- Purpose: on the back of a robot's lift carriage, meet a shock absorber when the carriage overruns its stroke. One block serves each end.
- Blow: 30 kN at most, parallel to the carriage plate, from a head 35 mm across. Its axis lies 34 mm off the plate.
- Sideways from that axis, rack teeth begin 33 mm to one side and ball blocks 64 mm to the other. Depth is free to 60 mm off the plate.
- A switch cam 15 mm thick and 20 wide lies along the block's side toward the ball blocks. One M5 screw holds it, 44 mm off the plate.
- The carriage plate is 28 mm thick steel.
- The block must not shift under repeated blows.
- Yearly need: 200.

A plain block does this job, so it is sawn from bright C45 flat bar, 60 x 30, and milled on its foot and outer end: 76 mm wide, 30 thick and 54 high off the plate. The absorber's head ends 51.5 mm off the plate and so lands wholly on the face.

The 76 mm width sits 9 mm off the absorber's axis. That leaves 4 mm to the rack's teeth, and 2 mm between the cam and the ball blocks.

Two 12 mm dowels take the shear. They stand 56 mm apart and the blow lands 9 mm off their middle, so the nearer one takes 30 × (28 + 9) / 56 = 19.8 kN: 19,800 / 113 = 175 MPa. A soft pin would be near yielding, so the dowels must be hardened. Two M12 screws between them resist tipping. With 15 mm from their line to the block's edge, they share 30 × 34 / 15 = 68 kN. Their heads are sunk in the outer end, clear of whatever passes. The cam gets a blind M5 thread in the block's side.

CAD program (CadQuery, mm):

```python
"""Striker block. On the carriage's back, where it meets a buffer; two dowels take the blow.

z = 0 bears on the carriage plate. x = 0 is the block's middle; the absorber's axis lies at x = 9, and the ball blocks are on the -x side.
"""

import cadquery as cq

PITCH = {3: 0.5, 4: 0.7, 5: 0.8, 6: 1, 8: 1.25, 10: 1.5, 12: 1.75}
CLEAR = {3: 3.4, 4: 4.5, 5: 5.5, 6: 6.6, 8: 9, 10: 11, 12: 13.5}
COUNTERBORE = {5: (10, 6), 6: (11, 7), 8: (14, 9), 10: (18, 11), 12: (20, 13)}  # diameter, depth
STRIKER_W = 76
STRIKER_T = 30
STRIKER_H = 54
STRIKER_PITCH, STRIKER_DOWEL, STRIKER_DOWEL_PITCH = 22, (12, 28), 56
CAM_H = 20
CAM_THREAD = 8


def row(pitch, count):
    return [(k - (count - 1) / 2) * pitch for k in range(count)]


def tap(workplane, d, depth):
    """A blind tapped hole, drilled three pitches deeper."""
    return workplane.cboreHole(round(d - PITCH[d] + 0.01, 1), d, depth, depth + 3 * PITCH[d])


STRIKER_SCREWS, STRIKER_DOWELS = ([(x, 0) for x in row(pitch, 2)] for pitch in (STRIKER_PITCH, STRIKER_DOWEL_PITCH))
STRIKER_CAM_HOLE = (-STRIKER_W / 2, 0, STRIKER_H - CAM_H / 2)

block = (
    cq.Workplane("XY")
    .box(STRIKER_W, STRIKER_T, STRIKER_H, centered=(True, True, False))
    .faces(">Z")
    .workplane(origin=(0, 0, STRIKER_H))
    .pushPoints(STRIKER_SCREWS)
    .cboreHole(CLEAR[12], *COUNTERBORE[12])
    .faces("<Z")
    .workplane(origin=(0, 0, 0))
    .pushPoints(STRIKER_DOWELS)
    .hole(STRIKER_DOWEL[0], STRIKER_DOWEL[1] / 2 + 2)
)
block = tap(block.faces("<X").workplane(origin=STRIKER_CAM_HOLE), 5, CAM_THREAD)

result = block
```
